Two identical discs turn the output of a robot reducer by rolling inside a ring of forty fixed 4 mm pins on a 104 mm circle. Please design that disc. Its centre orbits the ring's centre at 0.9 mm, and each orbit must move it on by one tooth. The second disc sits half a turn opposed.

Two needle sets, 33 mm outside and 8.9 mm wide, drive it from 27 mm either side of its centre. Six 16 mm posts pass through at 36 mm radius, at 54, 90 and 126° from the needle line and opposite. They must never touch it. Both discs share 18 mm of axial room and rub lightly on each other and their neighbours, in grease.

Each takes 417 N m for a moment. Backlash from this mesh should stay near 0.4 arcmin. Our grinders take only rounds and flats; other forms go out. We build 6,000 a year.

One tooth per orbit in forty pins means 39 lobes. The profile is a shortened epicycloid set in by the pin's 2 mm radius. As the number of pins is even, the same disc turned half round fits the opposed place.

Posts need 16 + 2 × 0.9 = 17.8 mm, so the windows are 18.5 mm and keep 0.35 mm clear. That leaves 3.7 mm between windows, and about the same out to the lobe roots.

The lobes and 33 mm needle bores are milled in one set-up from a turned, forged blank of 16MnCr5, then case-hardened, because needles run directly in the bores. Faces and bores are ground here. The lobes are profile-ground outside, from the finished bores, within 0.002 mm; the backlash depends on it.

Thickness is 8.9 mm, half the room less 0.1 mm of play. Both faces are recessed 0.25 mm inside the rim, so only the rim rubs. The centre has a 14 mm hole.

The part in FreeCAD (millimetres):

```python
"""Cycloid disc."""

import FreeCAD as App
import Part
from FreeCAD import Vector
from math import cos, hypot, pi, radians, sin

EDGE = 0.3
PINS, PIN_D, PIN_PCD, THROW = 40, 4, 104, 0.9
LOBES = PINS - 1
EASE_SHIFT = 0.001  # profile correction on the pin circle's radius; the running gap opens as the main bearings swell the case
BAND_W = 18
END_PLAY = 0.1  # of each disc
DISC_T = BAND_W / 2 - END_PLAY
DISC_RIM_D, DISC_RECESS, DISC_CENTRE_D, DISC_WINDOW_D = 93, 0.25, 14, 18.5
CRANKS, CRANK_R = 2, 27
POST_R = 36
POST_SPREAD = 36
DOWEL_ANGLES = (90, 270)
BOLT_ANGLES = tuple(a + side * POST_SPREAD for a in DOWEL_ANGLES for side in (-1, 1))
ECCENTRIC_D = 25
NEEDLE_D = 4
NEEDLE_OD = ECCENTRIC_D + 2 * NEEDLE_D


def polar(r, angle):
    return Vector(r * cos(radians(angle)), r * sin(radians(angle)), 0)


def circle_of(count, pcd, start=0.0):
    return [polar(pcd / 2, start + 360 * k / count) for k in range(count)]


CRANK_SPOTS = circle_of(CRANKS, 2 * CRANK_R)
POST_SPOTS = [polar(POST_R, a) for a in BOLT_ANGLES + DOWEL_ANGLES]


def rims(part, d, z):
    """The round edges of that diameter at that station."""
    return [e for e in part.Edges if isinstance(e.Curve, Part.Circle) and abs(2 * e.Curve.Radius - d) < 1e-3 and abs(e.Curve.Center.z - z) < 1e-3]


def cycloid(lobes_on, offset=0.0):
    """A point of the disc's profile, so many lobes on from the root on +x: a shortened epicycloid, set in by the pin's radius."""
    t, circle = 2 * pi * lobes_on / LOBES, PIN_PCD / 2 + EASE_SHIFT
    nx, ny = circle * cos(t) - THROW * PINS * cos(PINS * t), circle * sin(t) - THROW * PINS * sin(PINS * t)
    inset = (PIN_D / 2 - offset) / hypot(nx, ny)
    return Vector(circle * cos(t) - THROW * cos(PINS * t) - inset * nx, circle * sin(t) - THROW * sin(PINS * t) - inset * ny, 0)


# profile-ground within 0.002 after hardening, from the needle bores, by an outside grinding shop
flanks = []
for lobe in range(LOBES):
    curve = Part.BSplineCurve()
    curve.interpolate([cycloid(lobe + (1 - cos(pi * k / 24)) / 2) for k in range(25)])
    flanks.append(curve.toShape())
disc = Part.Face(Part.Wire(flanks)).extrude(Vector(0, 0, DISC_T))

holes = [Part.makeCylinder(DISC_CENTRE_D / 2, DISC_T)]
holes += [Part.makeCylinder(NEEDLE_OD / 2, DISC_T, spot) for spot in CRANK_SPOTS]
holes += [Part.makeCylinder(DISC_WINDOW_D / 2, DISC_T, spot) for spot in POST_SPOTS]
disc = disc.cut(holes)

for face, floor in ((0, DISC_RECESS), (DISC_T, DISC_T - DISC_RECESS)):  # only the rim runs against its neighbours
    disc = disc.cut(Part.makeCone(DISC_RIM_D / 2 + 2 * DISC_RECESS, DISC_RIM_D / 2, DISC_RECESS, Vector(0, 0, face), Vector(0, 0, floor - face)))

disc = disc.makeChamfer(EDGE, rims(disc, NEEDLE_OD, DISC_RECESS) + rims(disc, NEEDLE_OD, DISC_T - DISC_RECESS))

result = disc
Part.show(result)
```
